- Removable towing equipment stands on a robot's deck on two rails. This piece ends a rail and is clamped to the deck by one bolt.
- Datum: the bolt's axis and the seat's top face.
- Below: a steel block 30 mm square, with an M10 thread that begins 13 mm down under a clearance bore.
- Inboard: the rail, a tube 30 wide, 20 high, with a 2 mm wall. It ends 18 mm from the bolt's axis and stands on the same level as the seat.
- Bolt: M10 socket head, 16 across and 10 high, on a washer 20 × 2, tightened to 47 N m.
- A cover lies 25 mm above the seat.
- Towing load: 160 N along the deck and 140 N upward for each foot.
- 1,200 a year, indoors.

The bolt decides this part. At 47 N m an M10 pulls with roughly 47 / (0.2 × 0.01) = 23.5 kN, and the rail's 2 mm top wall would cave in under its washer. So the end is solid: S235 bar, 30 × 20 mm to match the tube, sawn 36 mm long and welded to the rail.

A 22 mm counterbore, 9 mm deep, sinks the washer and most of the head. The head's top comes 23 mm above the seat, 2 mm under the cover. It leaves 4 mm of wall at each side and 11 mm of steel under the washer.

With the washer and the block's clearance bore, the bolt has 2 + 11 + 13 = 26 mm to stretch, which helps it keep its tension. Under the washer the pressure is 23.5 kN / 219 mm² = 107 MPa. Friction at the seat far exceeds the 160 N of towing.

The model, in FreeCAD:

```python
"""Rail foot. The bolt's axis is z, and the seat's top face lies at z = -10."""

import FreeCAD as App
import Part
from FreeCAD import Vector

CLEAR = {3: 3.4, 4: 4.5, 5: 5.5, 6: 6.6, 8: 9, 10: 11}  # clearance holes, ISO 273 medium
BOLT_Y = 312
RAIL = (30, 20, 2, 3)
RAIL_END_Y = 330
RAIL_FOOT_L = 2 * (RAIL_END_Y - BOLT_Y)
BOLT_SEAT = (22, 9)


def make_rail_foot():  # the solid end of a rail, which a module bolt clamps; its weld is dressed flush
    width, height = RAIL[:2]
    foot = Part.makeBox(width, RAIL_FOOT_L, height, Vector(-width / 2, -RAIL_FOOT_L / 2, -height / 2))
    hole = Part.makeCylinder(CLEAR[10] / 2, height + 2, Vector(0, 0, -height / 2 - 1))
    seat = Part.makeCylinder(BOLT_SEAT[0] / 2, BOLT_SEAT[1] + 1, Vector(0, 0, height / 2 - BOLT_SEAT[1]))
    return foot.cut(hole).cut(seat)


result = make_rail_foot()
Part.show(result)
```
